- One of two equal side plates of a swinging suspension crank. The pair straddles a frame tube and a wheel beam.
- Datum: crank pivot, x rearward, z up.
- Steel sleeves, 6.92 mm in diameter and 21 mm long, pass both plates at (0, 0) and at the wheel beam's pivot (62, -95). Washers clamp on the sleeve ends.
- Inner faces stand 11 mm apart, on a spacer with an M3 screw at (58, -78).
- A return-roller axle with 5.8 mm journals passes at (57, 35).
- The shock absorber's M3 foot bolt sits at (31, 27). Builders want other positions, nearer the pivot, for tuning.
- With the plate's x along the tube, the shock's other eye is fixed at (-56, 22.5). The shock measures 76.5 to 88.4 mm between its eyes, and its spring is up to 23 mm wide. It lies over the tube, whose top is at z = 10; a screw head above the pivot reaches z = 12.4.
- A 50 mm tyre runs in the plate's own plane, its axle 33.6 mm from the wheel beam's pivot.
- Worst load per plate: 179 N at the shock bolt, 63 N at the beam pivot.
- Dry, dusty use; 80 a year.

Two sleeves 21 mm long with an 11 mm gap leave 5 mm for each plate, so the thickness must be held. I rout the plate from acetal sheet faced to 5 mm: no mould is needed and the outline is free. The steel sleeves take the bolt clamping, so creep in the plastic does not loosen the pivots.

The shock's 179 N on a 3 mm bolt in 5 mm of acetal is 179 / 15 = 12 MPa, which acetal bears. The bolt has one hole, at (31, 27), because further holes in a row toward the pivot, at 5.6 mm pitch, could not take this shock. With the plate's x along the tube, the 23 mm spring would reach down to z = 11.5 over the pivot from the second hole, 0.9 mm into the screw head, and to z = 8.9 from the third, 1.1 mm into the tube. The fourth would be 74.8 mm from the shock's other eye, and the shock closes only to 76.5 mm. Another direction does not help: with the shock extended, its line passes 24.3 mm over the pivot from (31, 27), where the screw head and half the spring take 12.4 + 11.5 = 23.9 mm, and a hole nearer the pivot lowers that line. So the builders' tuning positions are missed, and no shape of this plate gives them. Tuning is left to springs of other rates, unless the lead engineer chooses another shock: a second position would need one at most 18 mm wide and 84 mm long between its eyes when extended.

The tight spot is the lower tip. The tyre comes within 33.6 - 25 = 8.6 mm of the beam pivot, so the tip has a 7 mm radius and clears it by 1.6 mm. That still leaves 3.5 mm of material around the 7 mm bore.

The rest of the outline is arcs and tangents. It has a rounded triangular window, and the outer edges are rounded by 1 mm.

The part in FreeCAD (millimetres):

```python
"""Crank plate, drawn flat from the crank pivot: y here is the brief's z, and the thickness runs along z."""

import math
import FreeCAD as App
import Part
from FreeCAD import Vector

M3_CLOSE = 3.2
PLATE_T = 5
PLATE_EDGE = 1
BOGIE_PIN, ROLLER_PIN, LEG_SPACER = 62 - 95j, 57 + 35j, 58 - 78j
UPPER_HOLE = 31 + 27j  # the only one for the shock, as nearer the pivot its spring would strike the screw head there
LOWER_HOLE, LOWER_ROW, LOWER_COUNT = 61 - 66j, 103, 5
ROW_PITCH = 5.6
TIP_R = 7  # the leg's tip lies in the plane of the tyres, and is kept small so that they run clear of it
PLATE_CORNERS = [(0j, 10.5), (29.5 - 57.5j, -10), (BOGIE_PIN, TIP_R), (51 - 62j, 16), (55.5 - 43.5j, 5.5), (57.5 - 30j, -5.5),
                 (62 + 14j, -8), (ROLLER_PIN, 11), (39 + 37j, -4), (31 + 25j, 7.5), (22 + 19j, 7), (10 + 15.5j, -4)]
WINDOW_CORNERS = [(26.5 - 4.5j, 3), (41 - 17j, 3), (41 + 5j, 3)]
BUSH_BORE = 7
ROLLER_HOLE = 5.9


def turn(angle):
    return complex(math.cos(math.radians(angle)), math.sin(math.radians(angle)))


def bearing_of(line):
    return math.degrees(math.atan2(line.imag, line.real))


def xy(place):
    return Vector(place.real, place.imag, 0)


def row(first, angle, count):
    return [first + k * ROW_PITCH * turn(angle) for k in range(count)]


def outline(corners):
    """A face bounded by arcs (centre, radius; negative if hollow), taken anticlockwise, and the tangents between them."""
    following = corners[1:] + corners[:1]
    tangents = []
    for (a, ra), (b, rb) in zip(corners, following):
        out = turn(bearing_of(b - a) - math.degrees(math.acos((ra - rb) / abs(b - a))))
        tangents.append((a + ra * out, b + rb * out))
    edges = []
    for (start, end), (after, _), (centre, radius) in zip(tangents, tangents[1:] + tangents[:1], following):
        chord = after - end
        middle = centre - 1j * radius * chord / abs(chord)
        edges += [Part.LineSegment(xy(start), xy(end)).toShape(), Part.Arc(xy(end), xy(middle), xy(after)).toShape()]
    return Part.Face(Part.Wire(edges))


def plate_holes(lower_row):
    """The holes of a crank plate by their diameter."""
    shock = [UPPER_HOLE] + (row(LOWER_HOLE, LOWER_ROW, LOWER_COUNT) if lower_row else [])
    return {BUSH_BORE: [0j, BOGIE_PIN], ROLLER_HOLE: [ROLLER_PIN], M3_CLOSE: [*shock, LEG_SPACER]}


lower_row = False

thickness = Vector(0, 0, PLATE_T)
plate = outline(PLATE_CORNERS).extrude(thickness)
plate = plate.cut(outline(WINDOW_CORNERS).extrude(thickness))
plate = plate.makeFillet(PLATE_EDGE, [e for e in plate.Edges if e.BoundBox.ZLength < PLATE_T / 2])
for diameter, places in plate_holes(lower_row).items():
    for place in places:
        plate = plate.cut(Part.makeCylinder(diameter / 2, PLATE_T + 2, xy(place) - Vector(0, 0, 1)))

result = plate
Part.show(result)
```
